This body is both frame and air cylinder of a small robot gripper. Datum: centre of the finger face, z toward the robot, x along jaw travel.

- Two greased steel jaws slide 2.5 mm along x. Body 8.0 wide, top at z 10.2; three ribs a side at z 3.3, 6.1 and 8.9, tips 5.9 from the middle, 15° flanks, 1.89 thick at the root. Static tilt 15 N m.
- An upright oval piston, 22.8 x 15.8, moves 5.36 down from its top position, where its lower stop face is at z 16.86. Its 6.05 rod passes down to the jaws and needs guiding and sealing. Air 6.5 bar.
- A cover closes the cylinder on the robot's side: 21.6 wide, with ears 25.8 x 15.8 round the bore's ends, on a gasket clamped to 0.3, held by four M2.5 screws on 11.8 x 19.4. A centre plate, 13.6 x 21.2 x 0.91, lies flush in the underside at z 0.9, held by four M2 screws on 8.6 x 16.
- Robot plate: M3 screws on 27.2 x 17.5, or M2.5 cap screws from the jaw side.
- Front: two upright C-slots for switches, 2.9 bore, centred 1.6 deep.

Room 60 x 30 x 28 mm. 1,500 a year.

The body needs strong thin walls and hard sliding faces, so it is 7075-T6, milled on six sides and hard anodised 25 µm. The guide is broached straight through, which keeps its six grooves in line.

The grooves are 1.9 deep and end 6.0 from the middle. Counterbores of 4.6 for the M2.5 heads begin at 6.45, so deeper grooves would soon break into them. The flanks leave 0.03 to the ribs, 0.018 after anodising.

The bore is 23 x 16 with its floor at z 11.5, where the piston lands after 5.36 mm. That leaves a 1.2 web over the 8.2 wide channel: 0.65 × 8.2² / (2 × 1.2²) = 15 MPa. The body is 24 wide, so the front wall is 4 mm, and the switch slots leave 0.95 of it.

A boss rises from the floor to make the rod's bore 4.5 long, with room for an O-ring between two lands.

The part in CadQuery (millimetres):

```python
"""Housing."""

import cadquery as cq
from math import cos, dist, radians, sin, tan

M1_6, M2, M2_5, M3 = 1.6, 2, 2.5, 3
PITCH = {M1_6: 0.35, M2: 0.4, M2_5: 0.45, M3: 0.5}
DRILL_POINT, REAMING_STOCK = 140, 0.2
EDGE, LEAD_IN = 0.2, 0.3  # broken edges; chamfers where pieces enter each other
LENGTH, WIDTH, HEIGHT = 50, 24, 24.3
UNDERSIDE, SHOULDER, SHOULDER_R = 0.9, 14.1, 0.4
BLOCK_LENGTH = 32.4
BEVEL, BEVEL_RUN = 0.9, 1.6
BEVEL_WAIST, BEVEL_ARC_R = 0.6, 800  # the long bevels follow an arc and widen toward the ends
FRONT = -WIDTH / 2
CHANNEL_WIDTH, CHANNEL_FLOOR = 8.2, 10.3
TEETH, TOOTH_Z, TOOTH_PITCH = 3, 3.3, 2.8
TOOTH_ROOT, TOOTH_DEPTH, FLANK_ANGLE = 1.9, 1.9, 15
TOOTH_LEVELS = [TOOTH_Z + k * TOOTH_PITCH for k in range(TEETH)]
MOUNT_X, MOUNT_Y = 13.6, 8.75
MOUNTS = [(i * MOUNT_X, j * MOUNT_Y) for i, j in ((-1, -1), (1, -1), (1, 1), (-1, 1))]
MOUNT_BORE, MOUNT_SEAT_Z = 4.6, 15.6
BASE_X, BASE_Y = 13.8, 5.1  # in the mounting face: dowel holes at the back, hose-free ports at the front
DOWELS = [(-BASE_X, BASE_Y), (BASE_X, BASE_Y)]
DOWEL_D, DOWEL_DEPTH, DOWEL_DRILL = 2, 3, 3.6  # H7, for dowel pins ISO 8734 in the adapter plate
CROSS_Z = 12.9
CROSS_D, CROSS_BORE_DEPTH = 2.6, 6
DUST_Y, DUST_Z = 5.9, 10.8  # M1.6 holes for a dust cover
DUST_TAP, DUST_DRILL = 3, 4
SLOT_X, SLOT_END_Z, SLOT_MOUTH, SLOT_D, SLOT_AXIS_DEPTH = 1.9, 5.7, 2.4, 2.9, 1.6
PORT_X, PORT_Z = 9.3, 16.4  # air ports M3: A (left) opens, B (right) closes
PORT_TAP, PORT_DRILL = 3.95, 4.7
PORT_MOUTH_D, PORT_MOUTH_DEPTH = 3.2, 0.7  # clears the run-out of the plug's thread
BASE_PORTS = [(-BASE_X, -BASE_Y), (BASE_X, -BASE_Y)]
BASE_PORT_TAP, BASE_PORT_DRILL = 4.2, 7.5  # M2, each in a flat of 4.3 for an O-ring 2 x 1 in the adapter plate
PURGE_Z, PURGE_SINK = 3.3, 2.6
PURGE_TAP, PURGE_DRILL = 3.8, 4.4
PURGE_JET_D, PURGE_JET_DEPTH = 0.8, 6.2  # no wider than the groove's floor, so that it spares the lowest tooth
LABEL_X, LABEL_Z, LABEL_LENGTH, LABEL_WIDTH, LABEL_T, LABEL_PLAY = -13.3, 5.6, 16, 4.3, 0.2, 0.2
SEAT_Z = 21.1
SEAT_WIDTH = 21.8
EAR_LENGTH, EAR_WIDTH, EAR_BLEND = 26, 16, 2.5  # the seat widens round the bore's ends
SEAM_END_X, SEAM_DEPTH = 11.6, 0.25  # the seam under the cover runs out into the housing as a V-groove
BORE_LENGTH, BORE_WIDTH, BORE_FLOOR = 23, 16, 11.5
BORE_LEAD, BORE_LEAD_ANGLE = 0.2, 30  # lead-in for the quad ring
BOSS_D, BOSS_TOP = 9.4, 14.8  # guides the rod on a land each side of its seal
ROD_BORE = 6.1
ROD_GROOVE_D = 7.65
ROD_GROOVE_WIDTH = 1.3
ROD_GROOVE_Z = 12.95
AIR_X, AIR_Y, AIR_D = 9, -8.1, 1.4  # upright air drillings
AIR_HOLES = [(-AIR_X, AIR_Y), (AIR_X, AIR_Y)]
LINK_D, LINK_ANGLE = 1.2, 55  # slanted drillings from their mouths down to the hose-free ports
LINK_RUN = dist(AIR_HOLES[0], BASE_PORTS[0])
LINK_LENGTH = LINK_RUN / sin(radians(LINK_ANGLE))
LINKS = [
    cq.Plane((x, y, SEAT_Z), normal=(x - u, y - v, LINK_RUN / tan(radians(LINK_ANGLE))))
    for (x, y), (u, v) in zip(AIR_HOLES, BASE_PORTS)
]
NOTCH_X, NOTCH_Y, NOTCH_RUN, NOTCH_D, NOTCH_HEIGHT = 7.1, -5.3, 2.1, 6, 1.3  # lets port B in at the bore's floor
COVER_SCREW_X = 5.9
COVER_SCREW_Y = 9.7
COVER_SCREWS = [(i * COVER_SCREW_X, j * COVER_SCREW_Y) for i, j in ((-1, -1), (1, -1), (1, 1), (-1, 1))]
COVER_TAP = 4.6
COVER_DRILL = 5.4
GASKET_CLAMPED = 0.3
COVER_Z = SEAT_Z + GASKET_CLAMPED
PLATE_LENGTH, PLATE_WIDTH, PLATE_R, PLATE_T, PLATE_PLAY = 13.6, 21.2, 2.5, 0.91, 0.2
PLATE_SCREW_X, PLATE_SCREW_Y = 4.3, 8
PLATE_SCREWS = [(i * PLATE_SCREW_X, j * PLATE_SCREW_Y) for i, j in ((-1, -1), (1, -1), (1, 1), (-1, 1))]
PLATE_TAP = 5
PLATE_DRILL = 5.8
PLATE_TAP_SINK = 2.9
PLATE_SEAT_Z = UNDERSIDE + PLATE_T


def facing_down(z):
    return cq.Plane((0, 0, z), (1, 0, 0), (0, 0, -1))


def facing_up(z):
    return cq.Plane((0, 0, z), (1, 0, 0), (0, 0, 1))


FRONT_FACE = cq.Plane((0, FRONT, 0), (1, 0, 0), (0, -1, 0))
BACK_FACE = cq.Plane((0, WIDTH / 2, 0), (-1, 0, 0), (0, 1, 0))
END_FACES = [cq.Plane((i * LENGTH / 2, 0, 0), (0, i, 0), (i, 0, 0)) for i in (1, -1)]


def point_length(d):
    """Height of a drill's cone."""
    return d / 2 / tan(radians(DRILL_POINT / 2))


def tap_drill(d):
    return round(d - PITCH[d], 2)


def turned(profile):
    """The solid swept by an outline of (radius, z) about Z."""
    return cq.Workplane("XZ").polyline(profile).close().revolve(360, (0, 0, 0), (0, 1, 0))


def hole(*steps, sink=0, point=False):
    """The room of a hole from z = 0 down: steps of (diameter, depth), a 90 degree countersink, a drill's point."""
    r = steps[0][0] / 2
    profile = [(0, 0), (sink / 2, 0), (r, r - sink / 2)] if sink else [(0, 0), (r, 0)]
    for (d, depth), (below, _) in zip(steps, (*steps[1:], (0, 0))):
        profile += [(d / 2, -depth), (below / 2, -depth - (point_length(d) if point and not below else 0))]
    return turned(profile)


def tapped(d, thread_depth, drill_depth, sink=0):
    return hole((d, thread_depth), (tap_drill(d), drill_depth), sink=sink, point=True)


def placed(tool, plane, points=((0, 0),)):
    """Copies of a tool at points of a plane."""
    return cq.Workplane(plane).pushPoints(points).eachpoint(lambda loc: tool.val().moved(loc), True)


def tooth_half(y, play=0.0):
    """Half the height of a guide groove, or with play of a rib, at y from the middle."""
    return TOOTH_ROOT / 2 - (y - CHANNEL_WIDTH / 2) * tan(radians(FLANK_ANGLE)) - play / cos(radians(FLANK_ANGLE))


def guide_outline(root, tip, low, high, play=0.0):
    """Corners (y, z) of the toothed section."""
    side = [(root, low)]
    for z in TOOTH_LEVELS:
        for y, way in ((root, -1), (tip, -1), (tip, 1), (root, 1)):
            side.append((y, z + way * tooth_half(y, play)))
    side.append((root, high))
    return side + [(-y, z) for y, z in reversed(side)]


def plate_outline(gap):
    """The centre plate's outline, widened by a gap."""
    return cq.Sketch().rect(PLATE_LENGTH + 2 * gap, PLATE_WIDTH + 2 * gap).vertices().fillet(PLATE_R + gap)


def housing_front():
    """Corners (x, z) of the T that the housing shows from the front."""
    half = [
        (LENGTH / 2, UNDERSIDE),
        (LENGTH / 2, SHOULDER),
        (BLOCK_LENGTH / 2, SHOULDER),
        (BLOCK_LENGTH / 2, HEIGHT),
        (SEAT_WIDTH / 2, HEIGHT),
        (SEAT_WIDTH / 2, SEAT_Z),
    ]
    return half + [(-x, z) for x, z in reversed(half)]


def housing_plan():
    """Corners of the guide block seen from the jaws."""
    x, y = LENGTH / 2, WIDTH / 2
    half = [(x - BEVEL_RUN, -y), (x, BEVEL - y), (x, y - BEVEL), (x - BEVEL_RUN, y)]
    return half + [(-u, -v) for u, v in half]


# Body, with bevelled corners and broken edges
housing = (
    cq.Workplane("XZ", origin=(0, WIDTH / 2, 0))
    .polyline(housing_front())
    .close()
    .extrude(WIDTH)
    .edges("|Y")
    .filter(lambda e: abs(e.Center().z - SHOULDER) < 0.01 and abs(e.Center().x) < LENGTH / 2 - 1)
    .fillet(SHOULDER_R)
)
housing = (
    housing.faces("|Y")
    .edges()
    .filter(lambda e: e.Center().z > SHOULDER - 0.01 and abs(e.Center().z - SEAT_Z) > 0.01)
    .chamfer(EDGE)
)
housing = housing.intersect(cq.Workplane("XY").polyline(housing_plan()).close().extrude(HEIGHT))
for j in (-1, 1):
    centre = cq.Vector(0, j * (BEVEL_ARC_R + BEVEL_WAIST + FRONT), UNDERSIDE)
    cone = cq.Solid.makeCone(BEVEL_ARC_R, BEVEL_ARC_R + HEIGHT, HEIGHT, centre, cq.Vector(0, 0, 1))
    housing = housing.intersect(cq.Workplane(obj=cone))
housing = housing.cut(
    cq.Workplane("YZ", origin=(-LENGTH / 2, 0, 0))
    .pushPoints([(-CHANNEL_WIDTH / 2, UNDERSIDE), (CHANNEL_WIDTH / 2, UNDERSIDE)])
    .polygon(4, 2 * EDGE)
    .extrude(LENGTH)
)
housing = housing.cut(
    cq.Workplane("XZ", origin=(0, WIDTH / 2, 0))
    .pushPoints([(i * x / 2, z) for i in (-1, 1) for x, z in ((LENGTH, UNDERSIDE), (BLOCK_LENGTH, HEIGHT))])
    .polygon(4, 2 * EDGE)
    .extrude(WIDTH)
)

# Multi-tooth guide
guide = guide_outline(CHANNEL_WIDTH / 2, CHANNEL_WIDTH / 2 + TOOTH_DEPTH, 0, CHANNEL_FLOOR)
guide_mouth = guide_outline(
    CHANNEL_WIDTH / 2 + EDGE, CHANNEL_WIDTH / 2 + TOOTH_DEPTH + EDGE, 0, CHANNEL_FLOOR + EDGE, -EDGE
)
housing = housing.cut(
    cq.Workplane("YZ", origin=(-LENGTH / 2, 0, 0)).polyline(guide).close().extrude(LENGTH)
)
for end in END_FACES:
    housing = housing.cut(
        cq.Workplane(end)
        .polyline(guide_mouth)
        .close()
        .workplane(offset=-EDGE)
        .polyline(guide)
        .close()
        .loft(ruled=True)
    )
    dust_hole = tapped(M1_6, DUST_TAP, DUST_DRILL, M1_6 + 2 * EDGE)
    housing = housing.cut(placed(dust_hole, end, [(-DUST_Y, DUST_Z), (DUST_Y, DUST_Z)]))

# Seat of the centre plate
housing = housing.cut(
    cq.Workplane(facing_up(UNDERSIDE)).placeSketch(plate_outline(PLATE_PLAY)).extrude(PLATE_T)
)
housing = housing.cut(
    cq.Workplane(facing_up(UNDERSIDE)).placeSketch(plate_outline(PLATE_PLAY + EDGE)).extrude(2 * EDGE, taper=45)
)
housing = housing.cut(
    placed(tapped(M2, PLATE_TAP, PLATE_DRILL, PLATE_TAP_SINK), facing_down(PLATE_SEAT_Z), PLATE_SCREWS)
)

# Seat of the cover, oval bore, rod boss and seal groove
ears = cq.Workplane(facing_up(SEAT_Z)).slot2D(EAR_LENGTH, EAR_WIDTH).extrude(HEIGHT - SEAT_Z)
seat = (
    cq.Workplane(facing_up(SEAT_Z))
    .rect(SEAT_WIDTH, WIDTH)
    .extrude(HEIGHT - SEAT_Z)
    .union(ears)
    .edges("|Z")
    .filter(lambda e: 1 < abs(e.Center().y) < EAR_WIDTH / 2)
    .fillet(EAR_BLEND)
)
housing = housing.cut(seat)
housing = housing.cut(
    cq.Workplane(facing_up(BORE_FLOOR)).slot2D(BORE_LENGTH, BORE_WIDTH).extrude(SEAT_Z - BORE_FLOOR)
)
housing = housing.cut(
    cq.Workplane(facing_down(SEAT_Z))
    .slot2D(BORE_LENGTH + 2 * BORE_LEAD, BORE_WIDTH + 2 * BORE_LEAD)
    .extrude(2 * BORE_LEAD / tan(radians(BORE_LEAD_ANGLE)), taper=BORE_LEAD_ANGLE)
)
housing = housing.cut(
    cq.Workplane(facing_up(BORE_FLOOR))
    .pushPoints([(NOTCH_X, NOTCH_Y + NOTCH_RUN / 2)])
    .slot2D(NOTCH_RUN + NOTCH_D, NOTCH_D, 90)
    .extrude(NOTCH_HEIGHT)
)
housing = housing.union(
    cq.Workplane(facing_up(BORE_FLOOR)).circle(BOSS_D / 2).extrude(BOSS_TOP - BORE_FLOOR)
)
housing = housing.cut(
    placed(hole((ROD_BORE, BOSS_TOP - CHANNEL_FLOOR), sink=ROD_BORE + 2 * LEAD_IN), facing_down(CHANNEL_FLOOR))
)
housing = housing.cut(
    cq.Workplane(facing_up(ROD_GROOVE_Z - ROD_GROOVE_WIDTH / 2)).circle(ROD_GROOVE_D / 2).extrude(ROD_GROOVE_WIDTH)
)
housing = housing.cut(placed(tapped(M2_5, COVER_TAP, COVER_DRILL), facing_up(SEAT_Z), COVER_SCREWS))
housing = housing.cut(
    cq.Workplane("YZ", origin=(-SEAM_END_X, 0, 0))
    .pushPoints([(FRONT, COVER_Z), (-FRONT, COVER_Z)])
    .polygon(4, 2 * SEAM_DEPTH)
    .extrude(2 * SEAM_END_X)
)
seam_end = turned([(0, 0), (SEAM_DEPTH, 0), (0, -SEAM_DEPTH)])
for face in (FRONT_FACE, BACK_FACE):
    housing = housing.cut(placed(seam_end, face, [(-SEAM_END_X, COVER_Z), (SEAM_END_X, COVER_Z)]))

# Mounting holes
mount_hole = hole((MOUNT_BORE, MOUNT_SEAT_Z - UNDERSIDE), (M3, HEIGHT), sink=MOUNT_BORE + 2 * EDGE)
housing = housing.cut(placed(mount_hole, facing_down(UNDERSIDE), MOUNTS))
dowel_hole = hole(
    (DOWEL_D, DOWEL_DEPTH), (DOWEL_D - REAMING_STOCK, DOWEL_DRILL), sink=DOWEL_D + 2 * LEAD_IN, point=True
)
housing = housing.cut(placed(dowel_hole, facing_up(HEIGHT), DOWELS))
cross_hole = hole((MOUNT_BORE, CROSS_BORE_DEPTH), (CROSS_D, WIDTH / 2), sink=MOUNT_BORE + 2 * EDGE)
for face in (FRONT_FACE, BACK_FACE):
    housing = housing.cut(placed(cross_hole, face, [(-MOUNT_X, CROSS_Z), (MOUNT_X, CROSS_Z)]))

# Air ports, their drillings, and the purge port
port = hole((PORT_MOUTH_D, PORT_MOUTH_DEPTH), (M3, PORT_TAP), (tap_drill(M3), PORT_DRILL), point=True)
housing = housing.cut(placed(port, FRONT_FACE, [(-PORT_X, PORT_Z), (PORT_X, PORT_Z)]))
housing = housing.cut(placed(tapped(M2, PURGE_TAP, PURGE_DRILL, PURGE_SINK), FRONT_FACE, [(0, PURGE_Z)]))
housing = housing.cut(placed(hole((PURGE_JET_D, PURGE_JET_DEPTH), point=True), FRONT_FACE, [(0, PURGE_Z)]))
for x, z in ((-AIR_X, PORT_Z), (AIR_X, BORE_FLOOR)):
    housing = housing.cut(hole((AIR_D, SEAT_Z - z), point=True).translate((x, AIR_Y, SEAT_Z)))
housing = housing.cut(placed(tapped(M2, BASE_PORT_TAP, BASE_PORT_DRILL), facing_up(HEIGHT), BASE_PORTS))
for link in LINKS:
    housing = housing.cut(placed(hole((LINK_D, LINK_LENGTH), point=True), link))
    housing = housing.cut(placed(cq.Workplane("XY").cylinder(2 * LINK_D, LINK_D / 2), link))

# C-slots for magnetic switches
for x in (-SLOT_X, SLOT_X):
    r = SLOT_MOUTH / 2
    slot_end = (
        cq.Workplane("XY", origin=(x, FRONT, SLOT_END_Z))
        .moveTo(0, 0)
        .lineTo(r + EDGE, 0)
        .lineTo(r, EDGE)
        .lineTo(r, SLOT_AXIS_DEPTH)
        .threePointArc(
            (r * cos(radians(45)), SLOT_AXIS_DEPTH + r * sin(radians(45))), (0, SLOT_AXIS_DEPTH + r)
        )
        .close()
        .revolve(180, (0, 0, 0), (0, 1, 0))
    )
    mouth = (
        cq.Workplane("XY", origin=(x, FRONT, SLOT_END_Z))
        .moveTo(-r - EDGE, 0)
        .lineTo(r + EDGE, 0)
        .lineTo(r, EDGE)
        .lineTo(r, SLOT_AXIS_DEPTH)
        .threePointArc((0, SLOT_AXIS_DEPTH + r), (-r, SLOT_AXIS_DEPTH))
        .lineTo(-r, EDGE)
        .close()
        .extrude(SEAT_Z - SLOT_END_Z)
    )
    drilling = hole((SLOT_D, SEAT_Z - SLOT_END_Z - EDGE), point=True)
    housing = housing.cut(slot_end).cut(mouth)
    housing = housing.cut(drilling.translate((x, FRONT + SLOT_AXIS_DEPTH, SEAT_Z)))

# Recess for the label
housing = housing.cut(
    cq.Workplane(FRONT_FACE)
    .pushPoints([(LABEL_X, LABEL_Z)])
    .slot2D(LABEL_LENGTH + 2 * LABEL_PLAY, LABEL_WIDTH + 2 * LABEL_PLAY)
    .extrude(-LABEL_T)
)

result = housing
```
